A 19.5 kg battery slides into a robot from the front. This part keeps it from moving forward or lifting, and comes off when the battery is exchanged.

Datum: deck surface, the battery's front face, middle plane.

- The battery stands from 43 to 215 mm above the deck. Its length varies by 1 mm either way, and the frame by 0.8.
- Two M5 threads in the deck, 35 mm either side and 23 mm ahead of the battery.
- A foam pad, 90 × 20 mm, lies on the battery's top front edge and is 3 mm thick when squeezed.
- Hard braking pushes the battery forward with 90 N, at 129 mm above the deck.
- Room: 121 mm between two runners; a battery plug begins 53 mm to one side; a shelf lies 222.7 mm above the deck.
- Fitted by hand through a hatch, with one hex key. 150 a year.

One strip bent to a Z does all three jobs: foot on the deck, upright against the battery, lip over its top. I cut it from 3 mm 5052 sheet, which takes the 4 mm inside bends.

It is 100 mm wide, so it passes between the runners and clears the plug by 3 mm. The lip's underside is 218 mm up, which squeezes the pad to its 3 mm; its top still clears the shelf by 1.7.

Braking bends the foot most at the screws: 90 N × 129 mm = 11.6 N m. Across the slots 89 mm of metal remains, so the stress is 11,600 / 137 = 85 MPa, under half of what the sheet yields at.

The slots let the clamp slide 3 mm either way. The fitter pushes it against whichever battery is in place and tightens two screws, so length errors never become rattle.

CAD program (CadQuery, mm):

```python
"""Battery clamp, drawn where it sits in the robot: z = 0 is the floor and the deck's surface lies at z = 167.35; the battery's front face is at y = -15, and forward is -y."""

import cadquery as cq

SIDES = (-1, 1)
CLEAR = {2.5: 2.9, 3: 3.4, 4: 4.5, 5: 5.5, 6: 6.6, 8: 9}
T_STOUT = 3.04
T_DECK = 6.35
DECK_Z = 161
MAST_BEND = 4
DECK_TOP = DECK_Z + T_DECK
BATTERY_SIZE = (220, 260, 172)
BATTERY_Y = 115
RUNNER_H = 43
BATTERY_Z = DECK_TOP + RUNNER_H
CLAMP_W = 100
CLAMP_FOOT = 34
CLAMP_LIP = 30
CLAMP_SCREW = (35, -38)
CLAMP_SLOT = 6
PAD_FITTED = 3

CLAMP_SPOTS = [(s * CLAMP_SCREW[0], CLAMP_SCREW[1]) for s in SIDES]
CLAMP_Y = BATTERY_Y - BATTERY_SIZE[1] / 2
BATTERY_TOP = BATTERY_Z + BATTERY_SIZE[2]
LIP_Z = BATTERY_TOP + PAD_FITTED


def bend_edge(y, z):
    """Selects the edge across the sheet at (y, z)."""
    return cq.selectors.NearestToPointSelector((0, y, z))


clamp = (
    cq.Workplane("YZ")
    .polyline([
        (CLAMP_Y - CLAMP_FOOT, DECK_TOP),
        (CLAMP_Y, DECK_TOP),
        (CLAMP_Y, LIP_Z),
        (CLAMP_Y + CLAMP_LIP, LIP_Z),
        (CLAMP_Y + CLAMP_LIP, LIP_Z + T_STOUT),
        (CLAMP_Y - T_STOUT, LIP_Z + T_STOUT),
        (CLAMP_Y - T_STOUT, DECK_TOP + T_STOUT),
        (CLAMP_Y - CLAMP_FOOT, DECK_TOP + T_STOUT),
    ])
    .close()
    .extrude(CLAMP_W / 2, both=True)
    .edges(bend_edge(CLAMP_Y - T_STOUT, DECK_TOP + T_STOUT) + bend_edge(CLAMP_Y, LIP_Z))
    .fillet(MAST_BEND)
    .edges(bend_edge(CLAMP_Y, DECK_TOP) + bend_edge(CLAMP_Y - T_STOUT, LIP_Z + T_STOUT))
    .fillet(MAST_BEND + T_STOUT)
)

# slots, so that it is pushed up to whichever pack is fitted
slots = (
    cq.Workplane("XY", origin=(0, 0, DECK_TOP))
    .pushPoints(CLAMP_SPOTS)
    .slot2D(CLAMP_SLOT + CLEAR[5], CLEAR[5], 90)
    .extrude(T_STOUT)
)

result = clamp.cut(slots)
```
